With this part the user opens and shuts the valve between a vacuum chamber and its pump, by a quarter turn that needs an estimated 0.7 N m and must take less than 30 N of hand force. It sits 19.5 mm above the valve's bore axis on a 6 mm stem with two flats 4 mm apart, which lie across the hose when the valve is open, under an M6 lock nut 11.5 mm over its corners; a fixed post, 7 mm wide, stands 8.2 to 12 mm from the stem's axis on the side away from the hose, reaches 22 mm high and must stop the part both along the hose (open) and square to it (shut). The 16 mm hose carries a clamp whose screw reaches 19.4 mm above the bore axis, 25 to 34 mm from the stem; a soft grip 1 mm thick is moulded over the outer end, soapy water gets on it, and 3,000 are made a year.

When open, the lever lies over the hose, and the grip on a flat one would strike the clamp's screw. So it is cranked: it climbs 11 mm at 40° and passes the clamp with its underside at 30.5 mm, which also leaves room for a finger over the hose.

- **Reach:** 59 mm. A hand 54 mm out needs 0.7 / 0.054 = 13 N.
- **Stops:** two edges, each 3.5 mm from a line through the stem, meet the post's sides a quarter turn apart. The 7 mm hub radius passes the post with 1.2 mm to spare.
- **Ears:** a 30 N push against the post becomes 30 × 54 / 9.2 = 176 N. On the tail ear's 5 mm root that gives about 176 × 3.1 × 6 / (2.5 × 5²) = 52 MPa.
- **First bend:** it starts 10.5 mm out, clear of the nut and of the stop edges, which stay flat.

The outline, stops and stem hole are one laser cut in 2.5 mm S355, so no stop is added later. Both bends have a 3 mm inside radius, more than the thickness. The lever never sees the vacuum, so zinc plating is protection enough.

CAD program (build123d, mm):

```python
"""Pump lever."""

import math
from build123d import *

STEM_D = 6
POST_W = 7
STEM_AF = 4
LEVER_Z, LEVER_T, LEVER_W, LEVER_BEND, LEVER_PLAY = 19.5, 2.5, 11, 3, 0.3
HUB_R, EAR_R, EAR_W = 7, 10.5, 4
PUMP_LEVER = dict(foot=12, angle=40, rise=11, reach=59, bare=9, side=1)


def crank(lever):
    """Corners of a lever's middle line, as x and z."""
    z, run = LEVER_Z + LEVER_T / 2, lever["rise"] / math.tan(math.radians(lever["angle"]))
    return [(-EAR_R - 1, z), (lever["foot"], z), (lever["foot"] + run, z + lever["rise"]), (lever["reach"] + 1, z + lever["rise"])]


def lever_plan(reach, side):
    """A shoulder meets the post when the valve is shut, the tail ear when it is open."""
    face, back, root = POST_W / 2, POST_W / 2 + EAR_W, EAR_R - 1
    with BuildSketch() as plan:
        Circle(HUB_R)
        SlotCenterPoint(((reach - LEVER_W / 2) / 2, 0), (0, 0), LEVER_W)
        Polygon((face, -EAR_R), (back, -EAR_R), (root, -LEVER_W / 2), (root, LEVER_W / 2), (back, EAR_R), (face, EAR_R), align=None)
        Polygon(*[(x, y * side) for x, y in ((-EAR_R, face), (face, face), (face, EAR_R), (-EAR_R, back))][::side], align=None)
        fillet(plan.vertices().filter_by(lambda v: v.X < EAR_R), 0.6)
        with BuildSketch(mode=Mode.SUBTRACT):
            Circle((STEM_D + LEVER_PLAY) / 2)
            Rectangle(STEM_AF + LEVER_PLAY, 2 * STEM_D, mode=Mode.INTERSECT)
    return plan.sketch


lever = PUMP_LEVER

with BuildPart() as part:
    with BuildLine(Plane.XZ):
        FilletPolyline(*crank(lever), radius=LEVER_BEND + LEVER_T / 2)
    with BuildSketch(Plane.YZ.offset(-EAR_R - 1)), Locations((0, LEVER_Z + LEVER_T / 2)):
        Rectangle(3 * EAR_R, LEVER_T)
    sweep()
    extrude(lever_plan(lever["reach"], lever["side"]), 2 * LEVER_Z, dir=(0, 0, 1), mode=Mode.INTERSECT)

result = part.part
```
